A trampoline's ring is made of twelve curved rails, and this part joins one rail's end to the next. The rails are 45 mm square tube with 3 mm corners, zinc-coated about 0.05 mm thick. They butt end to end. Measured from the butt, one rail stays straight for 45 mm and never comes out again. The other stays straight for 95 mm and is pushed in by the customer without tools. At eight of the twelve joints a 49 mm round stub for a leg is welded to the underside.

The ring is always pressed shut, with about 590 N at rest. A bad landing bends the joint with up to 790 N·m, and the springs try to roll the rails about their length. It lives outdoors. We need 240,000 a year.

The joint must stop rolling and carry bending, yet go together by hand. A plain length of square tube does all three, sawn to length with no tooling of its own. The section is 50 × 50 × 2 mm, which leaves a 46 mm bore. That is 1 mm over the rail, and about 0.8 mm remains once both parts are zinc-coated. The seam bead inside ordinary welded tube can fill that play, so the tube must be ordered with its inner bead removed.

It is 130 mm long: 40 mm over the fixed rail and 90 mm over the loose one, inside the straight lengths of 45 and 95. The long side matters because 790 N·m over 90 mm presses the ends of the overlap with 8.8 kN, and half the overlap would double that.

Bending gives about 140 MPa (790 N·m over 5.7 cm³). S355 carries that and welds well. The 50 mm width also spans the 49 mm stub, so the weld can run all round it. Both ends are open, so zinc drains out.

The model, in FreeCAD:

```python
"""Tee head. X starts at the end where the loose rail enters; the rails butt at X = 90."""

import FreeCAD as App
import Part
from FreeCAD import Vector

TEE, TEE_WALL, TEE_CORNER = 50, 2, 3  # square tube, the same at joints with and without a leg's stub; 0.8 of play stays after zinc
FITTING_LENGTH = 130

size = TEE
wall = TEE_WALL
corner = TEE_CORNER


def square_bar(side, radius):
    bar = Part.makeBox(FITTING_LENGTH, side, side, Vector(0, -side / 2, -side / 2))
    long_edges = [e for e in bar.Edges if abs(e.tangentAt(e.FirstParameter).x) > 0.9]
    return bar.makeFillet(radius, long_edges)


bore = square_bar(size - 2 * wall, corner - wall)

result = square_bar(size, corner).cut(bore)
Part.show(result)
```
